- Surrounds the propeller of an underwater vehicle's side thruster, raises its thrust, and keeps fingers and loose lines out from ahead.
- Datum: the motor's axis and the aft face of its clamp, x aft. The hull, 115 mm in radius, has its axis 184 mm away.
- Clamp: two 4.6 mm holes, 54 mm from the motor's axis toward the hull, 17 mm apart. The clamp's leg is 30 mm high.
- Motor: 64 mm diameter to x 42, tapering to 44 mm at x 54.
- Propeller: 110 mm diameter, hub from x 71 to 95. It goes on from aft.
- A guard strip for the tether is screwed on at x 139, outboard, its underside 62 mm from the motor's axis.
- Load: at most 110 N along the axis, and knocks.
- Sea water. Two per vehicle, 80 a year, for port and starboard alike.

Nozzle, guard, struts and foot would be a costly assembly or a difficult mould. Printed in PA12 powder they are one piece, with no tooling for 80 a year.

The nozzle runs from x 50 to 119. Its bore is 114 mm, 2 mm clear of the blade tips, with a rounded inlet. The guard ahead is a square grid at 9.1 mm pitch, with 11 bars each way. Its bars are 1.2 mm wide but 10 mm deep along the flow, with tapered edges: stiff, yet little in the way. The blades turn about 22 mm behind its face, so the openings are 7.9 mm wide: up to 8 mm, ISO 13857 is content with a distance of 20 mm. A coarser grid, 7 bars of 1.8 mm at 13.5 mm pitch, would leave openings of 11.7 mm and let a finger reach the blades, for at that width the standard asks for at least 80 mm. Three quarters of the area stay open with either, so the finer grid doesn't choke the propeller.

Three struts and a tapering foot join the nozzle to a small ring round the motor's end. The foot is as high as the clamp's leg, 30 mm, and takes two thread-forming screws in holes 13 mm deep. If all 110 N pulled the duct aft, prying about the foot's hull-side edge would load each screw with 110 x 65 / 11 / 2 = 325 N, modest for such a thread.

A tongue runs aft outboard to carry the tether strip. Everything keeps 0.3 mm from motor and hull. The piece is symmetrical top to bottom, so it fits both sides.

The model, in FreeCAD:

```python
"""Duct. Nozzle, inlet guard, three struts, a foot on the motor's clamp and a lug for the tether's guard strip.
Here x counts from the vehicle's nose: the clamp's aft face, x 0 in the brief, lies at x 1117. The motor's axis is y = z = 0, and the hull lies toward +y."""

import FreeCAD as App
import Part
from FreeCAD import Vector
from math import sin, tan

PILOT = {2.9: 2.3, 4.2: 3.3, 4.8: 3.8}  # for thread-forming screws in nylon
X_AXIS, Y_AXIS = Vector(1, 0, 0), Vector(0, 1, 0)

HULL_R = 115
SEAM = 0.3
POD_R, POD_LENGTH = 32, 102
POD_X, POD_Y = 1043, 184
CLAMP_XS = (1055, 1105)
CLAMP_W = 12
PYLON_H = 30
TIE_Y = 54
TIE_Z = 8.5
DUCT_FRONT, DUCT_BACK, DUCT_R, DUCT_BORE_R = 1167, 1236, 68, 57
LUG_X, LUG_R = 1256, 62
GUARD_X, GUARD_PITCH, GUARD_BARS, GUARD_BAR = 1170, 9.1, 11, 1.2  # openings of 7.9 keep fingers off the blades
GUARD_DEPTH, GUARD_EDGE, GUARD_TAPER = 10, 1, 2  # the bars are vanes, deep along the flow


def outline(corners):
    """The face within corners, each (x, y) or, if rounded, (x, y, radius)."""
    path = []
    for k, corner in enumerate(corners):
        here = Vector(*corner[:2])
        if len(corner) == 2:
            path.append([here])
            continue
        r = corner[2]
        before = (Vector(*corners[k - 1][:2]) - here).normalize()
        after = (Vector(*corners[(k + 1) % len(corners)][:2]) - here).normalize()
        half = before.getAngle(after) / 2
        back = r / tan(half)
        middle = here + (before + after).normalize() * (r / sin(half) - r)
        path.append([here + before * back, middle, here + after * back])
    edges = []
    for a, b in zip(path, path[1:] + path[:1]):
        if len(a) == 3:
            edges.append(Part.Arc(*a).toShape())
        edges.append(Part.makeLine(a[-1], b[0]))
    return Part.Face(Part.Wire(edges))


def slot(length, width):
    """A face with round ends, centred, its length along x."""
    x, r = (length - width) / 2, width / 2
    return Part.Face(Part.Wire([
        Part.makeLine(Vector(-x, -r, 0), Vector(x, -r, 0)),
        Part.Arc(Vector(x, -r, 0), Vector(x + r, 0, 0), Vector(x, r, 0)).toShape(),
        Part.makeLine(Vector(x, r, 0), Vector(-x, r, 0)),
        Part.Arc(Vector(-x, r, 0), Vector(-x - r, 0, 0), Vector(-x, -r, 0)).toShape(),
    ]))


def section(outside, inside=None):
    """The corners of a turned piece's half section."""
    return [*outside, *(inside or [(outside[0][0], 0), (outside[-1][0], 0)])[::-1]]


def turn(outside, inside=None):
    """Revolves a profile (x, r) about x."""
    return outline(section(outside, inside)).revolve(Vector(0, 0, 0), X_AXIS, 360)


def upright(face, y):
    """Turns a face from the XY plane into the XZ plane, at y."""
    return face.rotated(Vector(0, 0, 0), X_AXIS, 90).translated(Vector(0, y, 0))


def hull_and_pod(front, back):
    hull = Part.makeCylinder(HULL_R + SEAM, back - front, Vector(front, POD_Y, 0), X_AXIS)
    pod_end = POD_X + POD_LENGTH
    pod = turn([(front, POD_R + SEAM), (pod_end + 15, POD_R + SEAM), (pod_end + 27, 22 + SEAM), (back, 22 + SEAM)])
    return [hull, pod]


foot, hub = CLAMP_XS[1] + CLAMP_W, (DUCT_FRONT + 1, DUCT_FRONT + 15)

# Inlet guard
flank = [(GUARD_X, GUARD_EDGE / 2), (GUARD_X + GUARD_TAPER, GUARD_BAR / 2), (GUARD_X + GUARD_DEPTH - GUARD_TAPER, GUARD_BAR / 2), (GUARD_X + GUARD_DEPTH, GUARD_EDGE / 2)]
vane = outline([*flank, *((x, -y) for x, y in flank[::-1])]).extrude(Vector(0, 0, 2 * DUCT_R))
bars = [vane.translated(Vector(0, (k - (GUARD_BARS - 1) / 2) * GUARD_PITCH, -DUCT_R)) for k in range(GUARD_BARS)]
bars += [bar.rotated(Vector(0, 0, 0), X_AXIS, 90) for bar in bars]
guard = bars[0].multiFuse(bars[1:]).removeSplitter()
guard = guard.common(turn([(x, DUCT_R - 4) for x in hub]))

# Struts
strut = slot(13, 5).translated(Vector(sum(hub) / 2, 0, 20)).extrude(Vector(0, 0, 44.5))
struts = [strut.rotated(Vector(0, 0, 0), X_AXIS, angle) for angle in (0, 90, 180)]

# Foot
taper = [(foot, PYLON_H / 2), (foot + 20, PYLON_H / 2, 40), (hub[1] - 1, 2.5)]
pylon = upright(outline([*taper, *((x, -z, *r) for x, z, *r in taper[::-1])]), 20).extrude(Vector(0, 45, 0))

# Hub and nozzle
boss = turn([(hub[0], 28.5), (hub[1], 27)])
nozzle = turn([(DUCT_FRONT, DUCT_R + 0.3, 2.5), (DUCT_FRONT + 8, DUCT_R - 0.4), (DUCT_FRONT + 9, DUCT_R - 1.4), (DUCT_BACK, 60.5, 1)],
              [(DUCT_FRONT, 62.5, 4), (DUCT_FRONT + 14, DUCT_BORE_R, 35), (DUCT_BACK - 20, DUCT_BORE_R), (DUCT_BACK, 58, 1)])

# Lug
lug = upright(slot(50, 18).translated(Vector(LUG_X - 16, 0, 0)), -LUG_R).extrude(Vector(0, 4.5, 0))
post = Part.makeCylinder(9 / 2, 11.5, Vector(LUG_X, -LUG_R + 1, 0), Y_AXIS)

duct = nozzle.multiFuse([guard, *struts, pylon, boss, lug, post]).removeSplitter()

for tool in hull_and_pod(foot - 5, DUCT_BACK):
    duct = duct.cut(tool)
for z in (-TIE_Z, TIE_Z):
    duct = duct.cut(Part.makeCylinder(PILOT[4.2] / 2, 14, Vector(foot - 1, TIE_Y, z), X_AXIS))
duct = duct.cut(Part.makeCylinder(PILOT[4.2] / 2, 14, Vector(LUG_X, -LUG_R - 1, 0), Y_AXIS))

result = duct.removeSplitter()
Part.show(result)
```
